- Seals the leak-test port of a servo motor's rear cover after the test; it must come out again for a retest.
- Port: a 3 mm hole, 4.5 deep but closed all round only for its first 2.3 mm, in the floor of a notch 2.7 mm deep.
- From the port's axis the notch floor reaches 5.05 mm left, 2.85 right and 3.05 up, with top corners of 2.7 radius. Downwards it is open; the cover's underside is 3.25 mm away.
- Nothing may stand out of the cover's rear face or underside.
- Air inside warms from 20 to 90 °C. IP54 outside.
- 12,000 a year.

Warming the closed air from 20 to 90 °C raises its pressure by at most 24 kPa, which pushes on the 3 mm port with 0.17 N. Friction can hold that, so the plug needs no thread. Silicone stays elastic at this heat.

The 2.7 mm stem carries two ribs of 3.5 mm, squeezed 14% in the hole. Their leading slopes are long and their backs steep, so the plug goes in more easily than it comes out. It is moulded with the parting line under the head, and the soft ribs strip out of the mould.

The head is 5.6 mm wide and 2.6 high, 0.1 below the cover's rear face. A tab runs 3.1 mm down, just short of the underside. On the left 2.2 mm of notch stays free for a pick.

The part in FreeCAD (millimetres):

```python
"""Port plug. Its origin lies on the port's axis at the notch floor; z points out to the rear, and y up."""

import math
import FreeCAD as App
import Part
from FreeCAD import Vector

LEAD = 0.3  # rounds the edge of the head's outer face
PORT_D = 3
PLUG_W, PLUG_H, PLUG_TAB = 5.6, 2.6, 3.1  # the tab ends just short of the cover's underside
PLUG_STEM, PLUG_RIB_D = 2.2, 3.5  # two ribs, squeezed 14%


def profile(points, z, inset):
    """A closed rectangle from its lower left corner, counterclockwise; a point's third number rounds that corner."""
    arcs = []
    for i, (x, y, r) in enumerate(points):
        centre = Vector(x - math.copysign(r, x), y - math.copysign(r, y), z)
        start = math.pi + i * math.pi / 2
        circle = Part.Circle(centre, Vector(0, 0, 1), r - inset)
        arcs.append(Part.Arc(circle, start, start + math.pi / 2).toShape())
    edges = []
    for i, arc in enumerate(arcs):
        following = arcs[(i + 1) % len(arcs)]
        end = arc.valueAt(arc.LastParameter)
        edges += [arc, Part.makeLine(end, following.valueAt(following.FirstParameter))]
    return Part.Wire(edges)


def drafted(points, start, end, angle):
    """A prism, from one height to another, that narrows by the draft angle."""
    inset = abs(end - start) * math.tan(math.radians(angle))
    return Part.makeLoft([profile(points, start, 0), profile(points, end, inset)], True, True)


def make_port_plug():
    stem, rib, half = PORT_D / 2 - 0.15, PLUG_RIB_D / 2, PLUG_W / 2
    head = drafted([(-half, -PLUG_TAB, 0.5), (half, -PLUG_TAB, 0.5), (half, half, half - 0.1), (-half, half, half - 0.1)], 0, PLUG_H, 1)
    head = head.makeFillet(LEAD, [e for e in head.Edges if e.CenterOfMass.z > PLUG_H - 0.01])
    ribs = [(r, foot + z) for foot in (-PLUG_STEM, -PLUG_STEM / 2) for r, z in ((stem, 0), (rib, 0.45), (rib, 0.7), (stem, 0.9))]
    points = [(0, -PLUG_STEM), *ribs, (stem, 0), (0, 0), (0, -PLUG_STEM)]
    outline = Part.makePolygon([Vector(r, 0, z) for r, z in points])
    shaft = Part.Face(outline).revolve(Vector(0, 0, 0), Vector(0, 0, 1), 360)
    return head.fuse(shaft).removeSplitter()


result = make_port_plug()
Part.show(result)
```
